Design the side plate of a rocking lever in a steering linkage. Two equal plates, one above the other, make the lever.

Take the pivot as (0, 0), where the plate fits over a hub with 36 mm ends. A 25 mm pin at (200, 0) joins it to a hydraulic cylinder and a coupling link. The lever passes up to 39 kN along the line between the two centres, in either direction, shared by the pair.

At one end of the swing a fixed obstacle comes in the way: an upright sleeve, 92 mm in diameter, whose centre then lies at (98, 24). The plate must pass it without touching. The linkage sits under a beam, in dust and some spray. We need 120 a year.

A straight lever would run into the sleeve, because the line between the pins passes only 24 mm from its centre. The plate therefore bows to the other side, with its elbow 68 mm off the line, and has a notch of 50 mm radius about the sleeve's centre. That leaves 4 mm all round.

The bow turns a straight pull into bending, and this sets the section. At the elbow the plate is 64 mm deep and 15 thick, but the worst section lies beside it, 20 degrees round the notch from its bottom. There the plate is 51.6 mm deep, with its middle 47.4 mm off the line. Half of 39 kN gives 0.92 kN m: 139 MPa of bending, which the notch's curve raises to 180 at its edge, and 24 of direct stress, 204 in all. S355 yields at 355, so a factor of 1.7 is left at the peak. Reversed in full, that is a range of 408 MPa, which a clean laser-cut edge bears some tens of thousands of times: enough for an occasional peak, but not for a full load that reverses all day.

The outline is laser-cut. The ends are rounded to 29 and 25 mm, which leaves 10.8 mm or more round each hole. The hub's hole has 0.3 mm of room for welding. The pin's hole is reamed through both plates afterwards, so that the two line up.

CAD program (build123d, mm):

```python
"""Idler plate. Bowed and notched, so that it passes the sleeve at the end of its swing."""

import math
from build123d import *

WELD_GAP = 0.3
IDLER = 200
IDLER_BOW = 68
IDLER_THICK = 15
PIN = 25


def polar(r, degrees, about=(0, 0)):
    return (about[0] + r * math.cos(math.radians(degrees)), about[1] + r * math.sin(math.radians(degrees)))


def heading(a, b):
    return math.degrees(math.atan2(b[1] - a[1], b[0] - a[0]))


def turns(points, closed):
    """Each corner with the ways into it and out of it, its radius, and the angle by which the line turns left there."""
    spots = [Vector(p[0], p[1]) for p in points]
    for k, p in enumerate(spots):
        into, out = (p - spots[k - 1]).normalized(), (spots[(k + 1) % len(spots)] - p).normalized()
        if not closed and k in (0, len(spots) - 1):
            into = out = out if k == 0 else into
        yield p, into, out, (points[k][2:] or [0])[0], math.atan2(into.cross(out).Z, into.dot(out))


def path(points, closed=False):
    """Lines through the points (u, v) or (u, v, radius), rounded at the corners."""
    ends, edges = [], []
    for p, into, out, radius, angle in turns(points, closed):
        run = radius * math.tan(abs(angle) / 2)
        ends.append((p - into * run, p + out * run))
        if run > 1e-6:
            edges.append(Edge.make_tangent_arc(p - into * run, into, p + out * run))
    for a, b in zip(ends, ends[1:] + ends[:closed]):
        if (b[0] - a[1]).length > 1e-6:
            edges.append(Edge.make_line(a[1], b[0]))
    return Wire(edges)


def outline(points):
    face = Face(path(points, True))
    return face if face.normal_at().Z > 0 else -face


def holes(d, points):
    with Locations(*points):
        Circle(d / 2, mode=Mode.SUBTRACT)


def lever(a, ra, b, rb):
    """Two round ends and the tangents between them."""
    way, lean = heading(a, b), math.degrees(math.acos((ra - rb) / math.dist(a, b)))
    with BuildSketch() as sketch:
        add(outline([polar(ra, way + lean, a), polar(ra, way - lean, a), polar(rb, way - lean, b), polar(rb, way + lean, b)]))
        for at, r in ((a, ra), (b, rb)):
            with Locations(at):
                Circle(r)
    return sketch.sketch


elbow = (IDLER / 2, -IDLER_BOW)
with BuildPart() as part:
    with BuildSketch():
        add([lever((0, 0), 29, elbow, 22), lever((IDLER, 0), 25, elbow, 22), lever((0, 0), 29, (IDLER, 0), 25), outline([(0, 0), elbow, (IDLER, 0)])])
        add(outline([(23, 40), (98, -59, 50), (173, 40)]), mode=Mode.SUBTRACT)
        holes(36 + WELD_GAP, [(0, 0)])
        holes(PIN, [(IDLER, 0)])
    extrude(amount=IDLER_THICK / 2, both=True)

result = part.part
```
